The satellite's remove-before-flight pin plugs into a threaded jack in the side of the tank bay. Your part holds that jack.

Measure from the satellite's axis, x outward, with z = 0 on the underside of the deck it hangs from. The deck offers an M2.5 screw from above at x = 44, y = 0, and a 2 mm dowel at x = 47.8, y = 2.3, which sits 3.2 deep in your part. The jack is M6, 11 long, and lies along x at z = -15 with its outer end at x = 51.

Two steel tanks stand on either side; their vertical corners have a radius of 14 about (32.5, ±15.5). Nothing of yours may pass x = 50. The pin is pulled outward by hand: allow 30 N. Two a year.

The room is the narrowing valley between two tank corners. A bar 8.5 mm square with 1 mm edge radii, its outer face at x = 50, clears both tanks by about 0.8 mm.

It is 20 long, which leaves 2 mm of metal below the M6 jack at z = -15. The jack's thread runs right through, so it has nearly 8.5 mm of engagement and can be set to depth. There is 1.25 mm of wall on each side of it.

A 30 N pull tips the mount about its outer top edge, 6 mm from the screw: 30 × 15 / 6 = 75 N, which an M2.5 screw carries easily; its thread is 6 mm deep. One screw alone would let the mount turn, so the dowel fixes its direction.

It is milled lying down from 6061-T6, with the top holes made in a jig.

The part in CadQuery (millimetres):

```python
"""Jack mount. It hangs from the deck ring between two tanks; its top is z = 0 and its outer face +x.
Here x = 0 is the middle of the bar, 45.75 out from the satellite's axis."""

import cadquery as cq

HALF = 50  # CubeSat Design Specification: 100 across the rails
RAIL_FACE = 8.5  # CubeSat Design Specification: least width of a rail
RAIL_EDGE = 1  # CubeSat Design Specification: radius of a rail's edge
RAIL_Z1 = 164
CORNER = HALF - RAIL_FACE / 2
TOP_T = 3.5
TOP_BLOCK_H = 4
JACK_Z = 215
JACK_D = 6
JACK_MOUNT_H = 20
JACK_DOWEL = (47.8, 2.3)
DOWEL_D = 2
DOWEL_SEAT = 3.2
DECK_T = 1.5
LOWER_DECK_Z = RAIL_Z1 + TOP_T + TOP_BLOCK_H
TANK_Z = LOWER_DECK_Z + DECK_T
TANK_H = 57
RING_Z = TANK_Z + TANK_H
CUSP = 44
TIE_THREAD = 6
PITCH = {2: 0.4, 2.5: 0.45, 3: 0.5, 4: 0.7, 5: 0.8, 6: 1}
LEAD_IN = 0.3


def seat(body, point, d, depth):
    """A bore that takes another piece."""
    return body.pushPoints([point]).cskHole(d, d + 2 * LEAD_IN, 90, depth)


def tapped(body, point, size, depth):
    """A blind thread, and the tap drill's run-out under it."""
    body = seat(body, point, size, depth)
    return body.pushPoints([point]).hole(size - PITCH[size], depth + 2 * PITCH[size])


mount = (
    cq.Workplane("XY")
    .rect(RAIL_FACE, RAIL_FACE)
    .extrude(-JACK_MOUNT_H)
    .edges("|Z")
    .fillet(RAIL_EDGE)
)

mount = tapped(
    mount.faces(">Z").workplane(origin=(0, 0, 0)), (CUSP - CORNER, 0), 2.5, TIE_THREAD
)
mount = mount.pushPoints([(JACK_DOWEL[0] - CORNER, JACK_DOWEL[1])]).hole(
    DOWEL_D, DOWEL_SEAT + 1
)
mount = seat(
    mount.faces(">X").workplane(origin=(0, 0, 0)), (0, JACK_Z - RING_Z), JACK_D, RAIL_FACE
)

result = mount
```
